Needed: a reaction arm for a 5 t hoist. One holds the geared motor at one end of the rope barrel; another holds the load arrester at the other end. Both units hang on the barrel's shaft and would spin without it.

- The shaft's axis is 220 mm above a steel deck, to which the part may be joined.
- Each unit has a flat vertical face 150 mm to the side of the shaft. In it are two M12 tapped holes, one above the other, 70 mm over and under the shaft's height.
- A roof plate lies 380 mm above the deck.
- Worst torque: 4 kN m, when the arrester trips.
- Four a year.

The torque reaches this part as a vertical force: 4,000 / 0.15 = 27 kN. A plate standing flat against the unit's face takes that in its own plane, where it is strongest.

It is laser cut from 15 mm S355 and welded to the deck. The foot is 220 mm wide for a long weld, and the plate narrows to 120 mm at the top. Its height of 330 mm leaves 33 mm of steel above the upper hole and stays 50 mm below the roof.

Two 13.5 mm holes stand 150 and 290 mm above the deck. Each M12 screw carries half the force and presses on its hole with 13,300 / (12 x 15) = 74 MPa. The upper corners have 20 mm radii.

The model, in CadQuery:

```python
"""Hoist bracket. Takes the torque of the hoist's gearmotor or of the arrester.
Drawn lying flat: y is the height above the deck, x = 0 the line of the two screws, z = 0 the middle of the thickness."""

import cadquery as cq


def pair(half, middle=0):
    return (middle - half, middle + half)


CLEAR = {3: 3.4, 6: 6.6, 8: 9, 10: 11, 12: 13.5, 16: 17.5, 20: 22}
TORQUE_T, TORQUE_BOLT_Z = 15, pair(70)
BARREL_Z = 220

shape = [(-110, 0), (110, 0), (60, BARREL_Z + 110), (-60, BARREL_Z + 110)]
thickness = TORQUE_T
holes = [(0, BARREL_Z + z) for z in TORQUE_BOLT_Z]

result = (
    cq.Workplane("XY")
    .workplane(offset=-thickness / 2)
    .polyline(shape)
    .close()
    .extrude(thickness)
    .edges("|Z and >Y")
    .fillet(20)
    .faces(">Z")
    .workplane(origin=(0, 0, 0))
    .pushPoints(holes)
    .hole(CLEAR[12])
)
```
